At the back of a welding arm's shoulder, a sleeve with a fibre and four other lines must be held between two moving loops.
- The sleeve is 15.4 mm across. Its centre runs 13 mm above the skin of a painted cast housing, 120 mm in diameter, at 8° to the housing's axis.
- The housing's wall is down to 3.5 mm thick there and sealed, so no holes.
- A loose upper half, 35 mm wide and 40 mm long, meets this piece in the plane of the sleeve's centre. Its two M4 screws stand 25 mm apart at mid length and reach 7 mm into this piece.
- The lines leave both ends at changing angles, and the fibre must not be bent tighter than 50 mm.
- A snag may pull with 100 N.

With no holes allowed, the holder is bonded. Its whole 35 x 40 mm underside follows the housing's 60 mm radius, turned by 8°, so 100 N spreads over 14 cm² at 0.07 MPa on average. Pulled outward at one mouth, 20 mm from the middle, it makes 0.3 MPa at that end's edge, still little beside the few MPa that a structural acrylic holds on PA12 and on sound paint.

Each end of the bore flares on a 60 mm radius. A line that swings out by up to 19° lies on that curve and stays above the fibre's 50 mm. Further out it would bend over the mouth's edge, where the curve no longer protects the fibre, so both loops must be laid to leave within 19° of the bore's axis in every pose. The throat is 15.4 mm, so the sleeve is guided and not crushed.

The screws go into M4 inserts, 8 mm long, in blind holes 11 mm deep; the screws end 1 mm short of the inserts' ends, and the extra depth takes any displaced plastic. Between insert and bore 2.3 mm of wall remain. PA12 powder printing forms the skewed hollow and the double flare without a mould, which a run of 300 a year would hardly repay.

CAD program (CadQuery, mm):

```python
"""Shoulder holder. It is bonded to a large housing, and turned 8 degrees from that housing's axis.
The sleeve's centre is the z axis, and the housing's skin lies under it at x = -13"""

import math
import cadquery as cq

LARGE_R = 60
LINES_R = 7.7
BELL_R = 60
INSERT_L = 8
HOLDER, HOLDER_SCREW_Y = (13, 35, 40), 12.5  # a half's height, width and length
HOLDER_TURNS = (8, 90)


def flared_bore(throat, length, flare):
    """A bell mouth at each end, which sets the tightest bend of what leaves it."""
    mouth, half = throat + flare - math.sqrt(flare**2 - length**2 / 4), length / 2
    return (
        cq.Workplane("YZ")
        .moveTo(mouth, -half)
        .threePointArc((throat, 0), (mouth, half))
        .lineTo(mouth, half + 1)
        .lineTo(0, half + 1)
        .lineTo(0, -half - 1)
        .lineTo(mouth, -half - 1)
        .close()
        .revolve(360, (0, 0, 0), (0, 1, 0))
    )


turn = HOLDER_TURNS[0]

height, width, length = HOLDER
housing = (
    cq.Workplane("XY")
    .circle(LARGE_R)
    .extrude(length, both=True)
    .rotate((0, 0, 0), (1, 0, 0), -turn)
    .translate((-height - LARGE_R, 0, 0))
)
holder = (
    cq.Workplane("YZ")
    .rect(width, length)
    .extrude(-height - 5)
    .edges("|X")
    .fillet(4)
    .cut(housing)
    .cut(flared_bore(LINES_R, length, BELL_R))
)
screw_holes = (
    cq.Workplane("YZ")
    .pushPoints([(-HOLDER_SCREW_Y, 0), (HOLDER_SCREW_Y, 0)])
    .circle(5 / 2)
    .extrude(-INSERT_L - 3)
)

result = holder.cut(screw_holes)
```
